This small lever stands out of a drone's rudder and takes the pushrod's ball. Its datum is the middle of the ball's seat, with x into the rudder, y forward and z up. The ball's centre is at x -3; a 2.2 mm tapping screw, 13 mm long, holds it and enters 7.5 mm past the seat.

The rudder's skin lies at x 8.6 level with the ball and slopes to x 11.2 at y -23. Behind it the rudder is solid for 6.2 mm above and below z 0. Its upright hinge rod, at x 14, y 4, must stay clear. A stalled servo pulls with 25 N along y and 15 N along z. Left and right rudders each need one, 120 a year in all, and one shape should serve both.

To serve both hands, the horn is symmetrical about z 0, so turning it over fits it to the other rudder. Sintered PA12 suits the tapered shape and takes a tapping screw.

The larger force acts fore and aft, so the horn spreads backward: from 5.6 mm long at the ball's seat to about 26 mm at its base. At the skin it is some 23 mm deep against 25 N × 11.6 mm = 290 N mm, which is a light load. In height it tapers from 10 mm in front to 2 mm at the rear.

The base sinks into the rudder to x 11.8, and a 3 mm peg at y -8 goes 4 mm deeper. It locates the horn while the glue sets and stays 12 mm behind the hinge rod's axis. The screw's pilot is 1.7 mm and 9 mm deep, so the screw doesn't bottom.

The part in CadQuery (millimetres):

```python
"""Rudder horn. x runs from the ball's seat into the rudder."""

import cadquery as cq

PILOT = 1.7
FIN_X = 259
RUDDER_HORN = (245, -934, 203)


def rudder_horn_prism(grow, xs):
    """About the link's screw: y forward, z up."""
    return (
        cq.Workplane("YZ", origin=(xs[0], 0, 0))
        .polyline([(2.6 + grow, 5 + grow), (-23 - grow, 1 + grow), (-23 - grow, -1 - grow), (2.6 + grow, -5 - grow)])
        .close()
        .extrude(xs[1] - xs[0])
    )


base = FIN_X - 2.2 - RUDDER_HORN[0]
outline = (
    cq.Workplane("XY")
    .polyline([(0, 3), (0, -3), (base - 2, -23), (base, -23), (base, 3)])
    .close()
    .extrude(6, both=True)
)
peg = cq.Workplane("YZ", origin=(base, -8, 0)).circle(3 / 2).extrude(4)
pilot = cq.Workplane("YZ").circle(PILOT / 2).extrude(9)

result = rudder_horn_prism(0, (0, base)).intersect(outline).union(peg).cut(pilot)
```
